Design the door that keeps dirt in a pool cleaner's tub when suction stops. Water comes up through a neck whose flat rim lies 2.4 mm below the hinge axis. The opening is 25 x 110 mm, its centre 18 mm from the axis; the rim is 2 mm wide.

The hinge lies in open-topped grooves, 4.4 mm wide, in two posts 2.2 mm thick at 64 mm either side of the middle. Screw heads half cover the grooves. A mesh hangs 33.6 mm above the axis. Two ribs, 30 mm either side of the middle, offer a stop: their edge is 2.4 mm beyond the axis, away from the opening, and 6.6 mm below it.

The door has no spring, must open to 70° in a flow of about 0.7 m/s, and must fall shut under water. Lifted out, the cleaner's water presses on it with 6 N. 100,000 a year.

With no spring, only the door's weight in water shuts it. PP floats and would stay open; ABS is slightly denser than water, so the door sinks, though gently.

It is 32.5 x 114 mm and overlaps the opening by 2 mm at its free edge and ends. The floor is only 1.6 mm thick, to open easily; ribs 1.6 mm wide bring it to 4.8 mm overall and keep it flat on the rim against the 6 N.

Moulded 4 mm trunnions reach through the posts, and shoulders just inside the posts centre the door. Two heels behind the axis meet the stop ribs at 70°. Short of upright, the weight always pulls the door back. At that angle its edge stands about 31 mm up, clear of the mesh.

The mould parts through the trunnions, so it needs no slides.

The part in FreeCAD (millimetres):

```python
"""Inlet flap. A ribbed door; its origin is on its hinge, and it covers the inlet toward -x."""

import math
import FreeCAD as App
import Part
from FreeCAD import Vector

DRAFT = 1
SIDES = (-1, 1)
INLET_X = 84
INLET_L = 25
INLET_W = 110
INLET_TOP = 40
DOOR_X = 102
DOOR_Z = 42.4
DOOR_POST_Y = 64
DOOR_HEEL = 7
DOOR_HEEL_Y = 30
TRUNNION_R = 2


def tan(degrees):
    return math.tan(math.radians(degrees))


def outline(x, y, z, length, width, r=0):
    a, b = length / 2 - r, width / 2 - r
    corners = [Vector(x + a, y + b, z), Vector(x - a, y + b, z), Vector(x - a, y - b, z), Vector(x + a, y - b, z)]
    if not r:
        return Part.makePolygon(corners + corners[:1])
    arcs = [
        Part.ArcOfCircle(Part.Circle(corner, Vector(0, 0, 1), r), i * math.pi / 2, (i + 1) * math.pi / 2)
        for i, corner in enumerate(corners)
    ]
    edges = []
    for i, arc in enumerate(arcs):
        edges.append(arc.toShape())
        edges.append(Part.LineSegment(arc.EndPoint, arcs[(i + 1) % 4].StartPoint).toShape())
    return Part.Wire(edges)


def pad(x, y, length, width, root, tip, r=0, draft=DRAFT, at=None):
    """A rib, block or pocket along z that narrows from its root to its tip; its sizes hold at the height `at`, or at the tip."""
    grow = abs((tip if at is None else at) - root) * tan(draft)
    tip_grow = grow - abs(tip - root) * tan(draft)
    wires = [
        outline(x, y, z, length + 2 * g, width + 2 * g, r and r + g)
        for z, g in ((root, grow), (tip, tip_grow))
    ]
    return Part.makeLoft(wires, True, True)


length, width, under = DOOR_X - INLET_X + INLET_L / 2 + 2, INLET_W + 4, INLET_TOP - DOOR_Z
part = pad(-(length + 2.6) / 2, 0, length - 2.6, width, 0, under, 2, at=0)
part = part.fuse(pad(-length / 2, 0, length, width, 0, 2.4, 2, at=0))
part = part.cut([pad(-length / 2 - 0.8 + way * 7, y, 12.4, 35.6, 3, under + 1.6, 1, at=0) for way in SIDES for y in (-37.2, 0, 37.2)])
trunnion = Part.makeCylinder(TRUNNION_R, 2 * (DOOR_POST_Y + 3.5), Vector(0, -DOOR_POST_Y - 3.5, 0), Vector(0, 1, 0))
part = part.fuse(trunnion)
part = part.fuse([pad(DOOR_HEEL / 2 + 0.5, side * DOOR_HEEL_Y, DOOR_HEEL + 1, 12, 0, 2.4, at=0) for side in SIDES])
# shoulders between the posts
part = part.fuse([pad(-0.4, side * (DOOR_POST_Y - 3.2), 2.4, 3.2, 0, -3.4, at=0) for side in SIDES])

result = part.removeSplitter()
Part.show(result)
```
